The side skirts of a cleaning robot are 3 mm plastic covers that get kicked and bumped, and each needs backing near its lower edge. The datum is the axis of an M4 countersunk screw where it leaves the skirt's inner face. From there, the underside of the steel chassis plate is 115 mm higher, its edge lies 7 mm inboard of the skirt's inner face, and the skirt ends 21 mm lower. A push of 100 N from the side acts at the screw. Water and detergent splash the place. The yearly need is 1,200.

A bent strip of 4.76 mm S235, welded under the chassis plate and powder coated, does this with one bend. Its flange reaches 30 mm inward. The bend, with an inner radius of 6 mm, takes the first 11 mm of that, so 19 mm lie flat under the plate for the weld.

The leg is 32 mm wide. From the flange to the screw it is about 110 mm long, so 100 N gives 11 N m. On a section modulus of 32 × 4.76²/6 = 121 mm³ that is 91 MPa, well under the steel's 235 MPa, and the screw moves 0.9 mm: 0.6 mm from the straight leg and 0.3 mm from the bend, which stands free of the plate.

The thickness also gives the M4 thread 4.76 mm of engagement, so no nut is needed behind the skirt. The leg runs on 16 mm below the screw and backs the skirt to within 5 mm of its edge, without showing under it.

The part in CadQuery (millimetres):

```python
"""Short fender post."""

import cadquery as cq

T48 = 4.76
BEND_R = 6
SHORT_POSTS = ((-272, -190), 90)
POST_W = 32
CHASSIS_Z = 205


def make_cover_bracket(drop, thread, wide, foot):
    """Welded under the chassis plate; its origin is the screw on the cover's inner face, with y up and z outward."""
    return (
        cq.Workplane("YZ")
        .polyline([
            (drop, -30),
            (drop, 0),
            (-foot, 0),
            (-foot, -T48),
            (drop - T48, -T48),
            (drop - T48, -30),
        ])
        .close()
        .extrude(wide / 2, both=True)
        .edges(cq.selectors.NearestToPointSelector((0, drop - T48, -T48)))
        .fillet(BEND_R)
        .edges("|X and >Y and >Z")
        .fillet(BEND_R + T48)
        .faces(">Z")
        .workplane(origin=(0, 0, 0))
        .hole(thread)
    )


z = SHORT_POSTS[1]

result = make_cover_bracket(CHASSIS_Z - z, 4, POST_W, 16)
```
